A servo motor's stator has twelve coils, one every 30°, and this sheet carries the magnetic flux through them. Sizes are from the motor's axis. The rotor turns inside at 9.33 mm radius, and needs about 0.2 mm of air. Each coil comes ready wound and slides on from outside; its opening is 2.75 mm wide and its inner end sits at 10.3 mm. A separate ring closes the circuit, with notches 2.70 mm wide and 16.82 mm deep in radius. The stack is 36.05 mm high. Each coil's path carries about 0.12 mWb, which alternates at up to 200 Hz. A year's motors take 3,090,000 sheets.

Flux at 200 Hz needs thin silicon steel, and three million sheets a year need a press tool. I take varnished M270-35A strip, 0.35 mm thick; nominally 103 sheets make the 36.05 mm. Strip and varnish vary, so each stack is made to that height, +0 −0.35 mm, and not to a count.

Each tooth is 2.6 mm wide, which gives 0.12 mWb / (2.6 × 36.05 mm²) = 1.3 T and slides through the coil's opening. It ends at 16.8 mm with R0.2 corners, 0.02 mm short of the notch floor and with 0.05 mm a flank.

The coils come from outside, so the slots can be closed at the bore. Bridges 0.35 mm thick join all twelve teeth into one star, which keeps the 19.1 mm bore in one piece. They leak some flux, but saturate: at 2 T each passes about 0.025 mWb. Shoes 4.3 mm wide gather flux at the bore and stop at 10.3 mm, where the coil sits.

CAD program (FreeCAD, mm):

```python
"""Tooth lamination."""

import math
import FreeCAD as App
import Part
from FreeCAD import Vector

TEETH = 12
STATOR_BORE = 19.1
SHEET = 0.35
TOOTH_W, TOOTH_ROOT, TOOTH_TIP, BRIDGE = 2.6, 10.3, 16.8, 0.35
PUNCH_R = 0.2


def rise(run, angle):
    return run * math.tan(math.radians(angle))


def make_tooth():
    """One tooth along +x with its shoe, starting just inside the bore."""
    shoe = 2 * rise(TOOTH_ROOT, 180 / TEETH) - 1.2
    start = STATOR_BORE / 2 - BRIDGE
    points = [
        Vector(start, -shoe / 2, 0),
        Vector(TOOTH_ROOT, -shoe / 2, 0),
        Vector(TOOTH_ROOT, -TOOTH_W / 2, 0),
        Vector(TOOTH_TIP, -TOOTH_W / 2, 0),
        Vector(TOOTH_TIP, TOOTH_W / 2, 0),
        Vector(TOOTH_ROOT, TOOTH_W / 2, 0),
        Vector(TOOTH_ROOT, shoe / 2, 0),
        Vector(start, shoe / 2, 0),
    ]
    profile = Part.Face(Part.makePolygon(points + points[:1]))
    tooth = profile.extrude(Vector(0, 0, SHEET))
    corners = [
        e for e in tooth.Edges
        if e.CenterOfMass.x > TOOTH_TIP - 0.01 and abs(e.CenterOfMass.y) > TOOTH_W / 4
    ]
    return tooth.makeFillet(PUNCH_R, corners)


def make_lamination():
    """Twelve teeth, joined at the bore by bridges thin enough to saturate."""
    tooth = make_tooth()
    teeth = [
        tooth.rotated(Vector(0, 0, 0), Vector(0, 0, 1), i * 360 / TEETH)
        for i in range(TEETH)
    ]
    disc = Part.makeCylinder(STATOR_BORE / 2 + BRIDGE, SHEET)
    body = disc.multiFuse(teeth).removeSplitter()
    bore = Part.makeCylinder(STATOR_BORE / 2, SHEET + 2, Vector(0, 0, -1))
    return body.cut(bore)


result = make_lamination()
Part.show(result)
```
